On a packing robot, a levelling rod needs a fixed pivot in front of a 30 mm thick aluminium plate, at a 14 mm through hole in a rounded ear of 34 mm radius. The rod end's ball is 16 mm wide with a 12 mm bore, and its centre lies 116 mm from the plate's front face; its bolt has a plain 12 mm shank that reaches 8 mm past the ball, then an M10 thread that ends 26 mm past it. The rod pushes and pulls with up to 2.2 kN parallel to the plate, reversing with every cycle, in a washed-down cell; 50 pieces a year.

The rod bends this post with 2.2 kN × 0.116 m = 255 N m at the plate, and the joint there must never open. A 46 mm foot is drawn down by an M12 stud in one piece with it. At 80 N m the nut pulls about 33 kN. The foot is dished 0.4 mm inside 37 mm, so it bears on its rim and can't rock, and that rim starts to lift only at about 315 N m.

The stud then sees 33,000 / 84 = 393 MPa, which calls for quenched and tempered 42CrMo4. A spigot locates the post in the hole and stops 4 mm short of the rear face, so the nut's washer bears on the plate.

Bending fades towards the ball, so the post tapers to 18 mm. Its end has a 12 mm seat, 9 mm deep, so the bolt's shank and not its thread takes the side load. All of it is turned from bar, then zinc plated with the fits masked.

The part in build123d (millimetres):

```python
"""Stand off."""

from build123d import *

PITCH = {4: 0.7, 6: 1.0, 8: 1.25, 10: 1.5, 12: 1.75, 16: 1.5}
LEAD_IN = 0.5
PLATE_T = 30
EAR_HOLE = 14
ARM_W = 6
TIP_T = 53
LINK_GAP = 8
TUBE_D = 60
FITTING_T = TUBE_D
CRANK_GAP = 3
ROD_SPACER = (18, 6)
STAND_OFF_D = 46
STAND_OFF_FOOT, STAND_OFF_SPIGOT, STAND_OFF_STUD, STAND_OFF_SEAT, STAND_OFF_THREAD = 18, 26, 21, 9, 29
STAND_OFF_DISH = (37, 0.4)  # the foot bears on its rim, so that it can't rock
ROD_END_D = 12  # bore in the ball (H7)
ROD_END_B = 16  # ball width
RIGHT_FOREARM_W = ARM_W + TIP_T + LINK_GAP
CRANK_W = RIGHT_FOREARM_W + FITTING_T + CRANK_GAP
SHORT_ROD_W = CRANK_W - ROD_SPACER[1] - ROD_END_B / 2
STAND_OFF_LENGTH = SHORT_ROD_W - ROD_END_B / 2
UP, DOWN = (Align.CENTER, Align.CENTER, Align.MIN), (Align.CENTER, Align.CENTER, Align.MAX)


def blind_hole(d, depth):
    Cylinder(d / 2, depth, align=DOWN, mode=Mode.SUBTRACT)


def core(size):
    """The tap drill of a metric thread."""
    return round(size - PITCH[size] + 0.001, 1)


def drilled_depth(size, depth):
    return depth + 3 * PITCH[size]


def tapped_hole(size, depth):
    blind_hole(size, depth)
    blind_hole(core(size), drilled_depth(size, depth))


def barrel(d, z0, z1, mode=Mode.ADD):
    with Locations((0, 0, z0)):
        Cylinder(d / 2, z1 - z0, align=UP, mode=mode)


with BuildPart() as post:
    barrel(STAND_OFF_D, 0, STAND_OFF_FOOT)
    with Locations((0, 0, STAND_OFF_FOOT)):
        Cone(STAND_OFF_D / 2, ROD_SPACER[0] / 2, STAND_OFF_LENGTH - STAND_OFF_FOOT, align=UP)
    Cone(STAND_OFF_DISH[0] / 2, (EAR_HOLE - 0.02) / 2, STAND_OFF_DISH[1], align=UP, mode=Mode.SUBTRACT)
    barrel(EAR_HOLE - 0.02, -STAND_OFF_SPIGOT, STAND_OFF_DISH[1])
    chamfer(post.edges().group_by(Axis.Z)[0], LEAD_IN)
    barrel(12, -PLATE_T - STAND_OFF_STUD, -STAND_OFF_SPIGOT)  # M12
    chamfer(post.edges().group_by(Axis.Z)[0], 1.2)
    with Locations((0, 0, STAND_OFF_LENGTH)):
        blind_hole(ROD_END_D, STAND_OFF_SEAT)  # H7, for the rod bolt's shank
        tapped_hole(10, STAND_OFF_THREAD)

result = post.part
```
